- Sets the 24 stops of an indexing head, 15° apart; any stop can be shut. The whole head must hold ±3 arcmin.
- Datum: its front face, running on a 64 mm boss of the body; lengths run rearward.
- Spindle: 45.996 mm, with a 14 mm wide key from 1 to 15 mm, its top 25 mm from the axis.
- Nut: 56 mm diameter, 17 to 24 mm, locked by a 7 mm wide finger at 20 mm, on an M3 screw 32 mm from the axis.
- Index pin: 5.9 mm at the datum, tapering 1:8, entering 3.3 mm, 40 mm from the axis; two flats, 5.3 mm apart, face the axis and the rim.
- Shutting screws: M8 × 1, 16 mm long, 5.1 mm tips, worked from behind. A ring threaded M94 × 1 retains them at 20 mm.
- Detent: 4 mm, 32 mm from the axis, pointing rearward, with its spring starting at 5 mm.
- Room: 112 mm diameter; next part at 24.6 mm.
- 60 N·m; oil, some chips; 1,500 a year.

One plate with 24 holes that can be shut gives every division that goes into 24 without stripping the head. Each hole is tapered for 5 mm in front, to fit the pin without play, and threaded M8 × 1 behind for its screw.

On the 40 mm circle neighbouring threads stand 2.4 mm apart. On a 30 mm circle the centres would be 7.8 mm apart and the threads would overlap.

The pin's 1,500 N presses on 5.3 × 3.3 mm, or 86 MPa, at every cut, so the holes must be hard. The plate is turned from nitriding steel: tapers and bore are finished in one set-up and no quench follows to move them.

The keyway takes 60 / 0.0235 = 2.6 kN on 3.1 × 14 mm, 59 MPa. The nut sits in a 7 mm recess, so it ends flush with the 24 mm hub. Detent and locking finger lie between stops, clear of the holes. A tick on the 96 mm rim marks each stop.

The model, in build123d:

```python
"""Index plate."""

from build123d import *

SEAT_D = 46
DRIVE_KEY = (14, 14, 6)
KEYWAY_R = 25.2
STOPS, INDEX_R, INDEX_D, INDEX_DEPTH, INDEX_TAPER = 24, 40, 5.9, 5, 1 / 8
STEP = 360 / STOPS
PLATE_X, PLATE_D, RIM_L, PLATE_L, TICK_D, TICK_L, TICK_DEPTH = 63, 96, 12, 20, 1.5, 6, 0.3
HUB_D = 71
HUB_L = 24
NUT_D = 56
NUT_L = 7
RING_THREAD = (94, 1)
MASK_THREAD = (8, 1)
MASK_CORE = 7
DETENT_R = 32
DETENT_D = 4
DETENT_FLOOR = 5
DETENT_ANGLE = 90 + STEP / 2
FINGER_SLOT = 7.4
FINGER_ANGLE = STEP / 2
UP = (Align.CENTER, Align.CENTER, Align.MIN)
DOWN = (Align.CENTER, Align.CENTER, Align.MAX)
CUT = Mode.SUBTRACT


def nearest(shapes, *points):
    return [min(shapes, key=lambda shape: shape.distance_to(point)) for point in points]


def outline(*corners):
    """A face from its corners (u, v) or (u, v, radius)."""
    with BuildSketch() as sketch:
        with BuildLine():
            Polyline(*[corner[:2] for corner in corners], close=True)
        make_face()
        for u, v, radius in (corner for corner in corners if corner[2:]):
            fillet(nearest(sketch.vertices(), (u, v)), radius)
    return sketch.face()


def half_section(*corners):
    """The half section of a round piece from its corners (diameter, z) or (diameter, z, chamfer)."""
    with BuildSketch() as sketch:
        add(outline(*[(corner[0] / 2, corner[1]) for corner in corners]))
        for d, z, size in (corner for corner in corners if corner[2:]):
            chamfer(nearest(sketch.vertices(), (d / 2, z)), size)
    return Plane.XZ * sketch.face()


def index_taper(x):
    """The diameter of the index holes, and of the pin that is seated in one."""
    return INDEX_D - (x - PLATE_X) * INDEX_TAPER


thread = RING_THREAD[0]
with BuildPart() as plate:
    revolve(half_section((SEAT_D, 0, 0.5), (PLATE_D, 0, 0.5), (PLATE_D, RIM_L), (thread - 1.6, RIM_L), (thread - 1.6, RIM_L + 2),
                         (thread, RIM_L + 2), (thread, PLATE_L, 0.6), (HUB_D, PLATE_L), (HUB_D, HUB_L, 0.3), (NUT_D + 1, HUB_L, 0.3),
                         (NUT_D + 1, HUB_L - NUT_L), (SEAT_D, HUB_L - NUT_L, 0.3)))
    with PolarLocations(INDEX_R, STOPS):
        Cone(INDEX_D / 2, index_taper(PLATE_X + INDEX_DEPTH) / 2, INDEX_DEPTH, align=UP, mode=CUT)
        for d, z in ((MASK_CORE, INDEX_DEPTH), (MASK_THREAD[0], INDEX_DEPTH + 2)):
            with Locations((0, 0, z)):
                Cylinder(d / 2, PLATE_L, align=UP, mode=CUT)
    Box(KEYWAY_R, DRIVE_KEY[1], HUB_L, align=(Align.MAX, Align.CENTER, Align.MIN), mode=CUT)
    with Locations(Rot(Z=DETENT_ANGLE) * Pos(DETENT_R, 0, DETENT_FLOOR)):
        Cylinder(DETENT_D / 2, HUB_L, align=UP, mode=CUT)
    with Locations(Rot(Z=FINGER_ANGLE) * Pos(DETENT_R, 0, PLATE_L)):
        Box(12, FINGER_SLOT, HUB_L, align=UP, mode=CUT)
        Cylinder(1.5, 7, align=DOWN, mode=CUT)
        Cylinder(1.25, 9, align=DOWN, mode=CUT)
    with PolarLocations((PLATE_D + TICK_D) / 2 - TICK_DEPTH, STOPS):  # a tick at each stop
        Cylinder(TICK_D / 2, TICK_L, align=UP, mode=CUT)

result = plate.part
```
